Design the plate that holds the punch under the top plate of a blanking tool, 10 a year, for indoor use with some oil. Zero is on the punch's axis at the plate's upper face, which bears on a hardened 3 mm sheet: the punch has a 55.02 mm body, a head of 60 x 6 level with that face, and a tip 198.5 mm below it; M16 screws come down 16.5 mm at (±40, ±93), and 10 mm dowels 15 mm at (15, ±93). Four springs of 19.2 mm at (±53, ±53) end 26.5 mm below zero and push up with 1.1 kN each, round 10 mm rods that hang from heads of 16 x 5, while the strip pulls the punch down with up to 4.4 kN; the 44 kN cut goes from the punch's head into the sheet, and neighbouring bushes and bolts leave x = -74 to 75 free, under a top plate 250 mm square.

Because the cutting force passes from the punch's head into the hardened sheet, this plate carries just the springs' push and the 4.4 kN pull on the punch. Under the head the pull makes 4,400 / (π/4 x (60² - 55²)) = 9.7 MPa, so C45 needs no hardening.

I make it 30 mm thick. Below the 6 mm head recess, 24 mm of bore remain for a punch that stands out 168.5 mm, and any tilt in a shorter grip would grow more at the tip. The recess is 61 wide, so the 55 bore alone centres the punch.

The plate is milled, with the punch and dowel seats bored in one set-up and both faces ground. Dowel seats are 16 deep, on a floor with a 6 mm hole for driving the pins out.

Pockets of 20 x 3.5 keep the springs in place. Above them, recesses 5.2 deep sink the rods' heads, which the sheet then traps. A width of 140 mm clears the bushes and bolts, and the M16 threads go right through.

The part in OpenSCAD (millimetres):

```openscad
// Punch plate. Here z = 0 is the lower face, on the punch's axis; the brief's zero, the upper face, is at z = HOLDER_T.

$fn = 96;

DOWEL_D = 10;
DOWEL_L = 30;
DOWEL_IN = 12;
DOWEL_X = 15;
DOWEL_SEAT = DOWEL_L - DOWEL_IN + 1;
DRIFT_D = 6;
SCREW_M = 16;
HEAD_ROOM = 1;
PLATE = 250;
HOLDER_W = 140;
HOLDER_T = 30;
BACKING_T = 3;
HOLDER_SCREW_X = 40;
HOLDER_SCREW_Y = 93;
SPRING_AT = 53;
POCKET_D = 20;
POCKET_DEEP = 3.5;
ROD_D = 10;
ROD_HEAD_D = 16;
ROD_HEAD_H = 5;
ROD_SEAT_DEEP = ROD_HEAD_H + 0.2;
PUNCH_HEAD_D = 60;
PUNCH_HEAD_H = 6;
PUNCH_BODY_D = 55;
eps = 0.01;

function four(x, y) = [[-x, -y], [x, -y], [x, y], [-x, y]];

HOLDER_SCREWS = four(HOLDER_SCREW_X, HOLDER_SCREW_Y);
HOLDER_DOWELS = [[DOWEL_X, -HOLDER_SCREW_Y], [DOWEL_X, HOLDER_SCREW_Y]];
SPRINGS = four(SPRING_AT, SPRING_AT);

module at(points) {
    for (p = points) translate(p) children();
}

module through_hole(d) {
    translate([0, 0, -eps]) cylinder(d = d, h = HOLDER_T + 2 * eps);
}

// Through hole with a seat sunk from the top face
module counterbore(d, seat_d, seat_deep) {
    through_hole(d);
    translate([0, 0, HOLDER_T - seat_deep]) cylinder(d = seat_d, h = seat_deep + eps);
}

difference() {
    translate([-HOLDER_W / 2, -PLATE / 2, 0]) cube([HOLDER_W, PLATE, HOLDER_T]);

    counterbore(PUNCH_BODY_D, PUNCH_HEAD_D + HEAD_ROOM, PUNCH_HEAD_H);
    at(HOLDER_SCREWS) through_hole(SCREW_M);
    at(HOLDER_DOWELS) counterbore(DRIFT_D, DOWEL_D, DOWEL_SEAT - BACKING_T);
    at(SPRINGS) {
        counterbore(ROD_D, ROD_HEAD_D + HEAD_ROOM, ROD_SEAT_DEEP);
        translate([0, 0, -eps]) cylinder(d = POCKET_D, h = POCKET_DEEP + eps);
    }
}
```
